The grille of a pin-and-beam toy car hangs on a horizontal cross axle, 4.8 mm over arms of 1.8 mm. This block joins that axle to the frame behind it. With the axle's centre as datum, two 4.8 mm pins come in at right angles to it, 8 mm and 16 mm above. They snap into a thickness of 7.8 mm, in counterbores of 6.2 x 0.8 mm, and the frame's face lies 4.1 mm behind the axle's centre. Neighbours on the axle leave 8.2 mm of its length. The block must not turn on the axle, yet a child must be able to slide it on and pull it off with under 35 N, many times over. Two go in each car, 100,000 a year.

Holes in two directions settle the mould: the halves form the two pin holes, and one slide forms the cross hole. ABS is stiff enough for the body and springs enough at the axle.

The pin end is a plain beam section, 7.4 mm wide and 7.8 mm thick, so its rear face lies 3.9 mm from the axle's centre and clears the frame by 0.2 mm. The holes are 4.9 mm.

Round the axle I do not leave a solid block. A cross-shaped wall about 0.9 mm thick follows the hole between two end flanges, each 1 mm thick and 7.4 mm across. This thin wall can spring when the hole, 4.74 mm one way and 4.9 mm the other, pinches two of the axle's arms. It also avoids a thick spot that would sink. The head is 7.8 mm long on the axle, which leaves 0.4 mm in the gap.

CAD program (CadQuery, mm):

```python
"""Long cross block. The origin is the centre of the pin hole nearer the axle. The axle lies along Y at x = 8, so X points down in the car, and Z points back to the frame."""

from math import radians, tan
import cadquery as cq

PITCH = 8
WIDE = 7.4
THICK = 7.8
HOLE_D, CBORE_D, CBORE_H = 4.9, 6.2, 0.8
ARM = 1.8
CROSS_TIGHT, CROSS_FREE, CROSS_ARM = 4.74, 4.9, 1.88
WAIST_D, FLANGE = 6.5, 1.0
POCKET_DEEP = 2.0
DRAFT, CORE_DRAFT = 0.6, 0.8
SIDES = (-1, 1)


def bar(size_x, size_z, diameter, long):
    """One arm of a cross along Y at the axle, with rounded tips."""
    axle = cq.Workplane("XZ", origin=(PITCH, 0, 0))
    tips = axle.circle(diameter / 2).extrude(long / 2, both=True)
    return axle.rect(size_x, size_z).extrude(long / 2, both=True).intersect(tips)


def cross(span, arm):
    """A cross with rounded tips."""
    return bar(2 * span, arm, span, THICK).union(bar(arm, 2 * span, span, THICK))


def cross_hole(long=THICK + 0.2):
    """A cross hole, freer along X than along Z."""
    free = bar(2 * CROSS_FREE, CROSS_ARM, CROSS_FREE, long)
    tight = bar(CROSS_ARM, 2 * CROSS_TIGHT, CROSS_TIGHT, long)
    return free.union(tight)


def pin_hole():
    """The kit's pin hole with both counterbores, along Z."""
    seat, r, big = THICK / 2 - CBORE_H, HOLE_D / 2, CBORE_D / 2
    low, high = -THICK / 2 - 0.15, THICK / 2 + 0.15
    lean = tan(radians(CORE_DRAFT))  # a core pin from each side; they meet in the middle
    wall = [
        (big + CBORE_H * lean, low),
        (big, -seat),
        (r + seat * lean / 2, -seat),
        (r - seat * lean / 2, 0),
        (r + seat * lean / 2, seat),
        (big, seat),
        (big + CBORE_H * lean, high),
    ]
    return (
        cq.Workplane("XZ")
        .polyline([(0, low), *wall, (0, high)])
        .close()
        .revolve(360, (0, 0, 0), (0, 1, 0))
    )


holes = 2

centres = [(-PITCH * i, 0) for i in range(holes)]
end = centres[-1][0]
near = end + (holes - 0.5) * PITCH + 0.1

# the drafted body, to both sides of the mould's parting
half = (
    cq.Workplane("XY")
    .moveTo(end, -WIDE / 2)
    .lineTo(near, -WIDE / 2)
    .lineTo(near, WIDE / 2)
    .lineTo(end, WIDE / 2)
    .threePointArc((end - WIDE / 2, 0), (end, -WIDE / 2))
    .close()
    .extrude(THICK / 2, taper=DRAFT)
)
part = half.union(half.mirror("XY"))

# A flanged hub with a cross hole along Y. Its flanges run half a pitch back, to a wall that joins them.
root = PITCH / 2
for y in (THICK / 2, FLANGE - THICK / 2):
    cheek = (
        cq.Workplane("XZ", origin=(0, y, 0))
        .moveTo(root, -WIDE / 2)
        .lineTo(PITCH, -WIDE / 2)
        .threePointArc((PITCH + WIDE / 2, 0), (PITCH, WIDE / 2))
        .lineTo(root, WIDE / 2)
        .close()
        .extrude(FLANGE)
    )
    part = part.union(cheek)
part = part.union(cq.Workplane("XY").box(FLANGE, THICK, WIDE).translate((root + FLANGE / 2, 0, 0)))
part = part.union(cq.Workplane("XY").box(PITCH - root, THICK, ARM + 1.9).translate(((root + PITCH) / 2, 0, 0)))

# The ribbed wall round the cross hole.
part = part.union(cross(WAIST_D + 0.3, ARM + 1.9))
part = part.cut(cross_hole())

for x, y in centres:
    part = part.cut(pin_hole().translate((x, y, 0)))

# The small three-cornered pockets between neighbouring holes, in both faces.
for a, b in zip(centres, centres[1:]):
    middle = (a[0] + b[0]) / 2
    for side in SIDES:
        for z in (-THICK / 2 - 0.2, THICK / 2 - POCKET_DEEP):
            corner = (
                cq.Workplane("XY", origin=(middle, 0, z))
                .polyline([(-1.05, 2.65 * side), (1.05, 2.65 * side), (0, 1.05 * side)])
                .close()
                .extrude(POCKET_DEEP + 0.2)
            )
            part = part.cut(corner)

result = part
```
